A small vacuum valve's stem is sealed by PTFE packing in the valve's neck, and this part presses on the packing and can be tightened again as it wears. Measured from the neck's top face, the neck has an M9 × 0.75 thread 5 mm deep with a plain 8.25 mm bore below, the packing's top lies 5.4 mm down, and a lever sweeps 1.5 mm above; the 6 mm stem turns through the middle and stands 11.5 mm proud, so any tool must pass over it once the lever is off. Tightening takes 0.6 N m, the surroundings are resin vapour and soapy water at 5 to 50 °C, and the yearly need is 6,000.

The packing lies deeper than the neck's thread, and that gives the part its two diameters.

- **Nose:** plain, 8.1 mm across and 1.6 mm long. A thread running to the bottom would jam where the tapping ends, 0.4 mm before the packing. The nose goes past that point and leaves travel for taking up wear.
- **Fit:** the 6.1 mm bore and the 8.1 mm nose leave gaps of 0.05 and 0.075 mm, too narrow for the PTFE to creep into easily.
- **Thread:** 3.3 mm engaged, 4.4 turns. At 0.6 N m it pushes with about 0.6 / (0.2 × 0.009) = 330 N, which is 15 MPa on the nose's 22 mm².
- **Top:** 1.2 mm above the neck and 0.3 mm under the lever. Two notches, 2 mm wide and 1.5 mm deep, take a tubular key that slips over the stem.

It is turned from C360 brass bar, which gives a clean fine thread, and the notches are milled across in one pass.

The model, in CadQuery:

```python
"""Gland. Its nose presses the packing. A tubular key in the two notches tightens it, and takes up wear.

z points up out of the neck, and z = 0 lies 18 mm below the neck's top face.
"""

import cadquery as cq

GLAND_D = 9
BOX_Z, STEM_BORE, COLLAR_D, COLLAR_T = 9, 6.1, 8.1, 1.2  # floor of the packing's bore, the gland's own bore, and a collar on the stem with a packing ring below and above it
PACKING_FITTED = 1.2
COLLAR_Z = BOX_Z + PACKING_FITTED
GLAND_Z = COLLAR_Z + COLLAR_T + PACKING_FITTED
GLAND_TOP = 19.2
GLAND_NOSE = 1.6
NOTCH_W = 2
NOTCH_H = 1.5

GLAND_OUTLINE = [(COLLAR_D / 2, GLAND_Z), (COLLAR_D / 2, GLAND_Z + GLAND_NOSE), (GLAND_D / 2, GLAND_Z + GLAND_NOSE + 0.5), (GLAND_D / 2, GLAND_TOP)]

gland = (
    cq.Workplane("XZ")
    .polyline([(STEM_BORE / 2, GLAND_Z), *GLAND_OUTLINE, (STEM_BORE / 2, GLAND_TOP)])
    .close()
    .revolve(360, (0, 0, 0), (0, 1, 0))
)
notches = cq.Workplane("XY", origin=(0, 0, GLAND_TOP - NOTCH_H)).box(
    2 * GLAND_D, NOTCH_W, NOTCH_H, centered=(True, True, False)
)

result = gland.cut(notches)
```
